The back of a prosthetic hand needs a cover that looks like a hand and hides the wrist joint. It carries no grip load, only handling. Points are (x, z) in mm from the wrist bolt, x toward the little finger, z toward the fingertips; heights are above the palm's flat back.

The palm has 2.4 mm pilot holes at (-26, 80), (-24.5, 13) and (18, 13), for 3 x 16 mm countersunk wood screws with 6 mm heads. Two folding covers border this one along a line from (37, 19), leaning 39° thumbward. They start 2 mm beyond that line and stand about 3.5 mm high at its wrist end, 6 mm from its middle on. The upper one, the ring finger's, ends square to the line 69 mm along it; from there its edge runs from (3.2, 80.4) to (3.6, 95). The thumb's cover has its edge through (-41, 9), (-45, 32) and (-47.6, 53). Knuckle shields start at z = 96 to 98 for the index and 99 for the middle finger.

At the wrist, metal ears at x = ±24 to ±26.6 rise 1.5 mm above the palm's back, up to z = 8. Two steel cheeks at x = ±15 to ±16.5 rise 4 mm, between z = -8.5 and -3. Moving lines reach about 5 mm high at z = -11.5. Ten a year.

With no load to carry, the cover can be a light shell. It is filament-printed in ABS on its flat underside, with support in its hollows.

The crown rises to about 8.5 mm and runs out in two ridges toward the index and middle knuckles. Between the screws it is hollowed to a 2.2 mm wall. The pocket stays 6 mm or more from each screw's centre, so the screws clamp solid plastic. Their 3.2 mm holes are countersunk to 6.1 mm, which sets the heads 0.3 mm below the surface at their centres. At the two wrist screws the crown falls about 0.45 mm over a head's 3 mm radius, so the heads' low edges stand about 0.15 mm proud. COVER_SINK must go from 0.3 to 0.5 mm before the cover is made.

The diagonal edge stands 1.5 mm beyond the fold line and leaves a 0.5 mm seam. The neighbours fold away toward the palm, so the seam opens and nothing rubs. At the ring cover's square end the gap stays 0.5 mm, as that end turns in its own plane.

From z = 8 toward the arm, the underside is cut into an arch 6.7 mm high in the middle. It clears the ears, the cheeks and the moving lines while the cover still reaches past the wrist bolt.

The model, in CadQuery:

```python
"""Back cover. x and z count from the wrist bolt; the palm's flat back lies at y = -8.5, and heights above it run toward -y."""

import cadquery as cq

CORNER_R = 2
PALM_T = 17
WRIST_EDGE = 8
FOLD_AT, FOLD_LEAN = (37, 19), -39  # the fold line: its wrist end as (x, z), and its lean in degrees
SKIN_X = (-56, -46, -37, -26, -20, -13, -4, 5, 16, 28, 42, 56)
SKIN = {-16: (0.4, 0.8, 2, 5.6, 7.4, 8.4, 8.6, 8.3, 6.8, 4, 1.6, 0.5),
        14: (0.4, 1.2, 4.2, 6.5, 7.3, 8, 8.2, 7.9, 6.8, 4.8, 2.2, 0.5),
        44: (0.4, 2.6, 5.6, 6, 7.2, 7.8, 7, 7, 6.4, 5.4, 3.4, 0.8),
        74: (0.4, 3.2, 6.5, 4.4, 5.6, 7.2, 6.2, 5, 6, 4.8, 4.4, 1),
        104: (0.4, 2.8, 5.6, 2.8, 3.8, 6, 5, 3.2, 4.8, 3.4, 3.6, 1)}
SEAM_T = 1.5
SEAM_GAP = 0.5
SEAM_END = 69
COVER_SCREWS = [(-26, 80), (-24.5, 13), (18, 13)]
COVER_WALL, COVER_POCKET = 2.2, [(-35, 19), (29, 19), (-14, 73), (-39, 73)]  # the back cover is hollow between its screws
COVER_HOLE = 3.2
COVER_SINK = 0.3
COVER_SINK_D = 6.1

FOLD = cq.Location((FOLD_AT[0], 0, FOLD_AT[1]), (0, 1, 0), FOLD_LEAN)  # z along the fold line, x toward the covers that fold


def plan(frame, across, along):
    """A point of a leaning frame, as (x, z) of the flat hand."""
    x, _, z = (frame * cq.Location((across, 0, along))).toTuple()[0]
    return x, z


def back_face():
    return cq.Workplane("XZ", origin=(0, -PALM_T / 2, 0))


def crowned_skin():
    """The crowned solid from which the covers are cut."""
    floor = -PALM_T / 2
    sections = []
    for z, heights in SKIN.items():
        crown = [(x, floor - height) for x, height in zip(SKIN_X, heights)]
        section = (
            cq.Workplane("XY", origin=(0, 0, z))
            .spline(crown, parameters=list(SKIN_X))
            .lineTo(SKIN_X[-1], floor + 1)
            .lineTo(SKIN_X[0], floor + 1)
            .close()
        )
        sections.append(section.val())
    return cq.Workplane(obj=cq.Solid.makeLoft(sections))


def screw_cutter(skin, x, z):
    """A countersunk screw's hole, with its head sunk below the skin."""
    line = cq.Edge.makeLine(cq.Vector(x, 0, z), cq.Vector(x, -30, z))
    top = min(point.Y for point in line.intersect(skin.val()).Vertices())
    hole_r, sink_r = COVER_HOLE / 2, COVER_SINK_D / 2
    return (
        cq.Workplane("XY", origin=(x, round(top + COVER_SINK, 1), z))
        .polyline([(0, 12), (hole_r, 12), (hole_r, sink_r - hole_r), (sink_r, 0), (sink_r, -12), (0, -12)])
        .close()
        .revolve(360, (0, 0, 0), (0, 1, 0))
    )


skin = crowned_skin()

# the wrist edge and the outer side, with rounded corners
outer_side = (
    cq.Workplane("XY")
    .moveTo(22, -9.3)
    .threePointArc((-6, -11.5), (-34.5, -9))
    .spline([(-40.5, 12), (-46.8, 53), (-49, 77), (-48.5, 93.4)], includeCurrent=True)
    .lineTo(-26, 95.8)
    .wire()
    .val()
    .fillet(1.5)
)
# the finger edge and the seam
inner_side = cq.Wire.makePolygon([
    cq.Vector(*point) for point in [
        (-26, 95.8), (-10, 96.4), (3, 96.4),
        plan(FOLD, 12, SEAM_END + SEAM_GAP), plan(FOLD, SEAM_T, SEAM_END + SEAM_GAP), plan(FOLD, SEAM_T, 2),
        (29, 7.5), (22, -9.3),
    ]
])
outline = cq.Face.makeFromWires(cq.Wire.assembleEdges(outer_side.Edges() + inner_side.Edges()))
outline = outline.fillet2D(1.5, [corner for corner in outline.Vertices() if corner.Y < 0 and corner.X > 0])

hollow = (
    back_face()
    .polyline(COVER_POCKET)
    .close()
    .extrude(12)
    .edges("|Y")
    .fillet(2 * CORNER_R)
    .intersect(skin.translate((0, COVER_WALL, 0)))
)
# room for the ears, the cheeks and the lines
wrist_room = (
    cq.Workplane("XY", origin=(0, 0, WRIST_EDGE))
    .moveTo(-30, -9.6)
    .threePointArc((-2, -15.2), (29.5, -9.4))
    .lineTo(29.5, 0)
    .lineTo(-30, 0)
    .close()
    .extrude(-25)
)

cover = (
    back_face()
    .placeSketch(cq.Sketch().face(outline.outerWire()))
    .extrude(12)
    .intersect(skin)
    .cut(hollow)
    .cut(wrist_room)
)
for x, z in COVER_SCREWS:
    cover = cover.cut(screw_cutter(skin, x, z))

result = cover
```
